This removable plate is the floor of a balance's weighing chamber and covers a spill tray. Points are x/y in mm, from the midplane and rearward from the front pane.

- Lie inside a kerb at x ±89.6, y 2.4 to 162.1.
- Rest on two earthed screw heads at ±30/8 and a ledge behind y 152.6. The tray's floor is 0.5 mm below these supports.
- Pass an 18 mm collar at 0/86.5, and three 3 mm pegs equally spaced on a 53 mm radius round it, one straight in front.
- Show a 14 mm bubble level at -70/135.
- Lift past the closed doors' stiles, which occupy x beyond ±83.8 as far back as y 11.
- Offer a finger hold.
- Take 20 N from an overloaded pan's 84 mm rim, even on one side.
- Drain spills into the tray, carry off static charge, and bear water and 70% ethanol.
- 3,000 a year.

Static must drain and spills must wipe off, so the plate is bare, polished 304 stainless, which touches the earthed screw heads directly. It is laser-cut from 1 mm sheet with a single bend, and needs no press tool at this quantity.

Between its supports the plate spans 145 mm. As a simple beam it sags at least 0.4 mm under 20 N at mid-span, and the tray's floor stops it at 0.5 mm.

The holes are 18.6 mm for the collar and 3.5 mm for the pegs. With the 0.6 mm gap along the kerb, they let liquid through to the tray. A 15 mm hole frames the bubble level.

Both front corners are cut back to x 83 and y 12, so the plate rises past the door stiles. A 30 mm wide tab near the front edge is bent up and stands 7 mm above the plate, to lift it by.

The model, in CadQuery:

```python
"""Floor plate."""

import cadquery as cq

SHEET = 1
PAN_Y = 86.5
LEVEL = (-70, 135)
LEVEL_D = 14
PEG_D, FLOOR_X, FLOOR_Y = 3, 89, (3, 161.5)
FLOOR_TAB, FLOOR_RELIEF = (15, 12, 8), (83, 12)  # a tab to lift it by, and room for the stiles
CHIMNEY_D = 18
PEG_R = 53

(tab_x, tab_y, tab_h), (front, back), (x, y) = FLOOR_TAB, FLOOR_Y, FLOOR_RELIEF
root = tab_y + 4
notch_x = tab_x + 2
half = [(notch_x, root), (notch_x, front), (x, front), (x, y), (FLOOR_X, y), (FLOOR_X, back)]
plan = half + [(-u, v) for u, v in reversed(half)]

# The flat plate with its rounded corners
floor = (
    cq.Workplane("XY")
    .polyline(plan)
    .close()
    .extrude(SHEET)
    .edges("|Z")
    .filter(lambda e: abs(e.Center().x) > x - 1)
    .fillet(2)
    .edges("|Z")
    .filter(lambda e: abs(e.Center().x) < notch_x + 1 and e.Center().y < front + 1)
    .fillet(1)
    .edges("|Z")
    .filter(lambda e: abs(e.Center().x) < notch_x + 1 and e.Center().y > root - 0.1)
    .fillet(0.5)
)

# Holes for the chimney, the pegs and the level
bores = (
    cq.Workplane("XY", origin=(0, PAN_Y, 0))
    .circle((CHIMNEY_D + 0.6) / 2)
    .polarArray(PEG_R, -90, 360, 3)
    .circle((PEG_D + 0.5) / 2)
    .extrude(SHEET)
)
level = cq.Workplane("XY").center(*LEVEL).circle((LEVEL_D + 1) / 2).extrude(SHEET)
floor = floor.cut(bores).cut(level)

# The tab, bent up with an inside radius of one sheet
outer, inner = tab_y - SHEET / 2, tab_y + SHEET / 2
tab = (
    cq.Workplane("YZ", origin=(-tab_x, 0, 0))
    .moveTo(root, 0)
    .lineTo(outer + 2 * SHEET, 0)
    .tangentArcPoint((-2 * SHEET, 2 * SHEET))
    .lineTo(outer, tab_h)
    .lineTo(inner, tab_h)
    .lineTo(inner, 2 * SHEET)
    .tangentArcPoint((SHEET, -SHEET))
    .lineTo(root, SHEET)
    .close()
    .extrude(2 * tab_x)
)

result = floor.union(tab)
```
